Wiping dust from two ball tracks and holding grease in is the job of this part, one at each end of a carriage that runs at up to 500 mm/s and 10 to 40 °C. From the channel's centreline and the machine bed, the track faces are 23.7 mm out, with grooves for 4 mm balls centred 23 mm out and 16 mm up and a root slot 1.5 mm wide behind them; the floor is 7 mm up, and fixed parts pass at 21.5 mm. Below the tracks the channel's walls are 24.5 mm out, and their last 2 mm slope in to the floor at 45°. A stainless steel plate, 1 mm thick and 46 mm wide, clamps it against the carriage's end cap, stopped by two collars of 5.4 mm diameter and 1.2 mm height, 8 mm out and 12.3 mm up. It also holds in the bent ends of the two 0.8 mm wires that keep the balls in, which lie flush in the cap's face 16 mm up, from the wires' line 25.5 mm out to 18.5 mm out; 2,000 are needed yearly.

Nitrile stands the grease, and a flat shape can be cut from strip on a steel-rule die, which costs little for 2,000 a year.

The sheet is 1.5 mm thick. The collars stop the plate at 1.2 mm, so the rubber is never squeezed by more than 20%, however hard the screws are tightened. Toward the lips, up to 15 mm beyond the collars' centres, the thin plate gives and squeezes it less.

On each side a rounded lip of 2.2 mm radius enters the track groove. That is 0.2 mm more than the ball's radius, so it presses on the running faces. The edges beside it meet the track face without play. Below the track they stand 0.8 mm off the channel's wall, and the cut corners 0.9 mm off its slope. The lip doesn't fill the narrow root slot, and I accept that small opening because no ball runs there.

The lower edge stays 0.5 mm off the floor and the top is 20.7 mm up. Notches 5.8 mm wide, open downward, straddle the collars. They end 15.2 mm up and reach only 10.9 mm out, so the sheet is whole where it covers the wires' ends, from 18.5 mm outward.

CAD program (build123d, mm):

```python
"""End seal, drawn lying flat: the corners' y (out from the channel's centreline) and z (up from the machine bed) are the solid's X and Y, and its thickness is along Z."""

from math import cos, radians, sin
from build123d import *

CHANNEL_R = 2
BALL_D, BALL_Y, BALL_Z = 4, 23, 16
RACE_GAP = 0.7  # ball centre to the faces of track and slider
TRACK_Y = BALL_Y + RACE_GAP
CAP_H = 9.4
CAP_SCREWS = [(s * 8, 12.3) for s in (-1, 1)]
WIRE_Y = 25.5
SEAL_T = 1.5
SEAL_Z0 = 7.5
SEAL_WRAP = 60
SEAL_BITE = 0.2
SEAL_LIP_R = BALL_D / 2 + SEAL_BITE
SEAL_NOTCH_W = 5.8


def mirrored(half):
    """A whole outline from its right half."""
    return [*half, *((-u, v) for u, v in reversed(half))]


def seal_outline():
    """Corners (y, z) of the end seal; its notches straddle the collars, and the outermost corners are rounded into lips."""
    wrap = radians(SEAL_WRAP)
    root = (SEAL_LIP_R - RACE_GAP * cos(wrap)) / sin(wrap)
    (y, z), half = CAP_SCREWS[1], SEAL_NOTCH_W / 2
    return mirrored([(y - half, SEAL_Z0), (y - half, z + half), (y + half, z + half), (y + half, SEAL_Z0),
                     (TRACK_Y - CHANNEL_R, SEAL_Z0), (TRACK_Y, SEAL_Z0 + CHANNEL_R), (TRACK_Y, BALL_Z - root),
                     (BALL_Y + SEAL_LIP_R / cos(wrap), BALL_Z), (TRACK_Y, BALL_Z + root), (TRACK_Y, BALL_Z + CAP_H / 2)])


with BuildPart() as part:
    with BuildSketch() as blank:
        Polygon(*seal_outline(), align=None)
        fillet([v for v in blank.vertices() if abs(v.X) > WIRE_Y], SEAL_LIP_R)
    extrude(amount=SEAL_T)

result = part.part
```
